This part closes off an optical encoder between its housing and main board, and keeps stray light off the sensor. Heights are from the housing's face, angles anticlockwise from the right, seen from the main board.

- Housing: 52 mm across; M2 threads 4 mm deep at radius 22 mm and 30°, 150° and 270°; two 1.6 mm holes at radius 24.25 mm, 165° and 345°.
- Main board: 50 mm across, 1.6 mm thick, underside at 10.5 mm. It may shift 0.35 mm on its screws.
- Lamp: soldered to that board at radius 14.5 mm, 90°. It hangs down 6 mm, 4.7 mm across with a 5.4 mm rim.
- Glass disc: 33 mm across, turning at 2.4 to 3.4 mm.
- Sensor board: on the housing's upper half, out to radius 23 mm and 1 mm thick, with 6 mm notches at the screws.

It sits behind a hot motor. 10,000 a year.

The ring stops light as well as dust, so it is moulded in black PBT. The 30% glass keeps its height steady in the heat.

It is 50 mm across and 10.5 mm high with a wall of about 1.5 mm, which clears the sensor board. Of its three 5 mm bosses, the upper two stand in that board's notches. M2 × 16 screws pass through board and ring and reach 3.9 mm into the housing, so one set of screws holds both.

Two pegs, 1.3 mm thick and 2 mm long, place the ring in the housing's holes before the screws go in.

A shelf at the top carries a tube round the lamp, which stops it being bent far out of line. The tube leaves the lamp 0.4 mm all round, more than the 0.35 mm the board can shift, and ends 1.6 mm above the disc. The wall and bosses lean by about 0.6° so that the ring leaves the mould.

The part in build123d (millimetres):

```python
"""Dust ring."""

from functools import cache
from math import cos, radians, sin, tan
from build123d import *

DRAFT = 1.5
CLEARANCE = {2: 2.4, 3: 3.4, 4: 4.5}
TRACK_R = 14.5
RING_D, RING_WALL, RING_H, RING_SCREW_R, RING_SCREW_TURN, RING_BOSS_D = 50, 1.5, 10.5, 22, 30, 5
PEG_D, PEG_L, PEG_R, PEG_TURN, RING_DRAFT = 1.5, 2, 24.25, 165, 0.6
SHELF_W, LAMP_TUBE_D, LAMP_TUBE_L, LAMP_PLAY = 10, 8.4, 5.5, 0.4
LAMP_D = 4.7
LAMP_RIM_D = 5.4


def polar(r, angle):
    return r * cos(radians(angle)), r * sin(radians(angle))


def circle_of(r, count, start=0):
    return [polar(r, start + 360 * k / count) for k in range(count)]


def lean(height, angle=DRAFT):
    return height * tan(radians(angle))


RING_SCREW_POINTS = circle_of(RING_SCREW_R, 3, RING_SCREW_TURN)
PEG_POINTS = circle_of(PEG_R, 2, PEG_TURN)
ON_BASE = (Align.CENTER, Align.CENTER, Align.MIN)
ON_TOP = (Align.CENTER, Align.CENTER, Align.MAX)


def section(*points, blend=(), radius=0):
    """Half of a round piece, as (radius, z); the corners listed under blend are rounded."""
    with BuildSketch(Plane.XZ) as half:
        Polygon(*points, align=None)
        if blend:
            fillet([half.vertices().sort_by_distance((*points[k], 0))[0] for k in blend], radius)
    return half.sketch


def spokes(start, end, width, count, turn, z):
    """Round-ended ribs that run outward, at height z."""
    with BuildSketch(Plane.XY.offset(z)) as ribs:
        with PolarLocations((start + end) / 2, count, turn):
            SlotCenterToCenter(end - start, width)
    return ribs.sketch


@cache
def make_dust_ring():
    """Shuts the optics in between housing and main board; its loose tube keeps the lamp from being bent far out of line."""
    r, thinner = RING_D / 2, lean(RING_H, RING_DRAFT)
    with BuildPart() as dust_ring:
        revolve(section((r - RING_WALL + thinner, 0), (r, 0), (r + thinner, RING_H), (r - RING_WALL, RING_H)), Axis.Z)
        with BuildPart():
            extrude(spokes(RING_SCREW_R, r, RING_BOSS_D, 3, RING_SCREW_TURN, 0), RING_H, taper=-RING_DRAFT)
            Cylinder(r - RING_WALL / 3, RING_H, align=ON_BASE, mode=Mode.INTERSECT)
        with Locations(*RING_SCREW_POINTS):
            Cone(CLEARANCE[2] / 2 + thinner, CLEARANCE[2] / 2, RING_H, align=ON_BASE, mode=Mode.SUBTRACT)
        with BuildSketch(Plane.XY.offset(RING_H)):
            with Locations((0, r)):
                SlotCenterToCenter(2 * (r - TRACK_R), SHELF_W, rotation=90)
            Circle(r - RING_WALL / 2, mode=Mode.INTERSECT)
        extrude(amount=-RING_WALL)
        with Locations((0, TRACK_R, RING_H)):
            Cone(LAMP_TUBE_D / 2 - 0.1, LAMP_TUBE_D / 2, LAMP_TUBE_L, align=ON_TOP)
            Cone(LAMP_D / 2 + LAMP_PLAY, LAMP_D / 2 + LAMP_PLAY + 0.1, LAMP_TUBE_L, align=ON_TOP, mode=Mode.SUBTRACT)
            Cylinder(LAMP_RIM_D / 2 + LAMP_PLAY, 0.6, align=ON_TOP, mode=Mode.SUBTRACT)
        with Locations(*PEG_POINTS):
            Cylinder(PEG_D / 2 - 0.1, PEG_L, align=ON_TOP)
    return dust_ring.part


result = make_dust_ring()
```
